Six fixed stub axles carry the road wheels of a small tracked robot, 1,800 a year in all. Each stands on the outer face of a 4 mm steel plate, which is the datum. The plate offers a 4.2 mm hole, or for two of the six a slot 4.2 mm wide along which the axle is moved to tension the track. The wheel's two bearings have 5 mm bores and 6 mm inner rings, lying 14.75 to 17.75 and 31.25 to 34.25 mm from the datum. A sleeve of 5.1 mm bore fills the 13.5 mm between the inner rings and passes the clamping force from one to the other. A cap with a 3.2 mm hole bears on the outer bearing's inner ring. Screw heads turning with the wheel sweep the space beyond 12 mm from the datum, outside a radius of 6.2 mm. A stalled drive pulls with 74 N, centred at 24.5 mm. Owners adjust it with hand tools.

An axle clamped from behind needs a broad seat, and something to hold it by while the screw is turned. Hexagon bar, 12 mm across flats, gives both: the foot keeps its flats for a spanner and stands on an 11.4 mm face. An M4 thread in it takes a screw through the plate. At 2.5 N m that clamps with 3.1 kN, and at a friction of 0.15 holds 470 N against sliding in the slot.

The foot is 10 mm long, so it ends 2 mm short of the turning screw heads. An 8 mm collar carries on between them, and a 6.2 mm step touches the first bearing's inner ring alone.

The 4.98 mm journal is the weakest section: 74 × 9.75 / 12.1 mm³ gives 60 MPa at its root. It ends 0.3 mm short of the outer bearing's face, so an M3 screw in the tip clamps the rings and not the axle's end. Stainless 303 turns freely and needs no coating.

The part in build123d (millimetres):

```python
"""Axle."""

from math import radians, tan
from build123d import *

ON = (Align.CENTER, Align.CENTER, Align.MIN)
OVER = Rot(180, 0, 0)
SHEET = 1.5  # frame plates
PLATE = 2  # wheel and sprocket discs
M3 = 3
M4 = 4
TAP_DEPTH, TAP_DRILL, DRILL_DEPTH = 8, 2.5, 10  # blind M3 holes
LEAD_IN = 0.3  # chamfer
TRACK_Y = 90  # middle of each track
STANDOFF_L = 15
INNER_DISC_Y = TRACK_Y - STANDOFF_L / 2 - PLATE
OUTER_DISC_Y = TRACK_Y + STANDOFF_L / 2
BEARING_BORE = 5
BEARING_W = 3
FLANGE_W = 0.6
SHOULDER_D = 6.2  # what bears on an inner ring
FLANGE_GAP = 0.15  # short standoffs cannot preload the balls
INNER_BEARING_Y = INNER_DISC_Y + PLATE + FLANGE_GAP + FLANGE_W  # the flanges face each other between the discs
OUTER_BEARING_Y = OUTER_DISC_Y - FLANGE_GAP - FLANGE_W
CAP_BOSS_H = 0.4
WHEEL_CAP_Y = OUTER_BEARING_Y + BEARING_W + CAP_BOSS_H
HALF_W = 67
INSIDE = HALF_W - SHEET
AXLE_Y = INSIDE
FOOT_AF, FOOT_L, FOOT_FACE_D, FOOT_BEVEL = 12, 10, 11.4, 30
FOOT_TAP_DEPTH, FOOT_TAP_DRILL, FOOT_DRILL_DEPTH = 9.5, 3.3, 12
COLLAR_D, COLLAR_L = 8, INNER_BEARING_Y - BEARING_W - AXLE_Y - 1
STEP_D, STEP_L = SHOULDER_D, COLLAR_L + 1
JOURNAL_D = BEARING_BORE - 0.02
AXLE_L = WHEEL_CAP_Y - CAP_BOSS_H - 0.3 - AXLE_Y  # ends short of the cap, so that the screw clamps the inner rings


def outline(corners):
    """A flat shape through corners (x, y), or (x, y, radius) where they are rounded."""
    with BuildSketch() as shape:
        Polygon(*[c[:2] for c in corners], align=None)
        for x, y, r in (c for c in corners if len(c) == 3):
            fillet(shape.vertices().sort_by_distance((x, y, 0))[0], r)
    return shape.sketch


def drill_point(d):
    """Length of a 118 degree drill's point."""
    return d / 2 / tan(radians(59))


def blind_hole(d, depth, pilot, pilot_depth=DRILL_DEPTH):
    """A tapped or reamed hole down from z = 0, with its chamfer and the drilled end below it."""
    with BuildPart() as hole:
        with BuildSketch(Plane.XZ):
            add(outline([(0, 0), (0, -pilot_depth - drill_point(pilot)), (pilot / 2, -pilot_depth), (pilot / 2, -depth), (d / 2, -depth), (d / 2, -LEAD_IN), (d / 2 + LEAD_IN, 0)]))
        revolve(axis=Axis.Z)
    return hole.part


with BuildPart() as axle:
    with BuildSketch():
        RegularPolygon(FOOT_AF / 2, 6, major_radius=False)
    extrude(amount=FOOT_L)
    with BuildSketch(Plane.XZ):  # bevels on the foot's corners
        face_r, rise = FOOT_FACE_D / 2, FOOT_L / 2
        add(outline([(0, 0), (face_r, 0), (face_r + rise / tan(radians(FOOT_BEVEL)), rise), (face_r, FOOT_L), (0, FOOT_L)]))
    revolve(axis=Axis.Z, mode=Mode.INTERSECT)
    Cylinder(COLLAR_D / 2, COLLAR_L, align=ON)
    Cylinder(STEP_D / 2, STEP_L, align=ON)
    Cylinder(JOURNAL_D / 2, AXLE_L, align=ON)
    chamfer(axle.edges().group_by(Axis.Z)[-1], LEAD_IN)
    with Locations((0, 0, AXLE_L)):
        add(blind_hole(M3, TAP_DEPTH, TAP_DRILL), mode=Mode.SUBTRACT)
    with Locations(OVER):
        add(blind_hole(M4, FOOT_TAP_DEPTH, FOOT_TAP_DRILL, FOOT_DRILL_DEPTH), mode=Mode.SUBTRACT)

result = axle.part
```
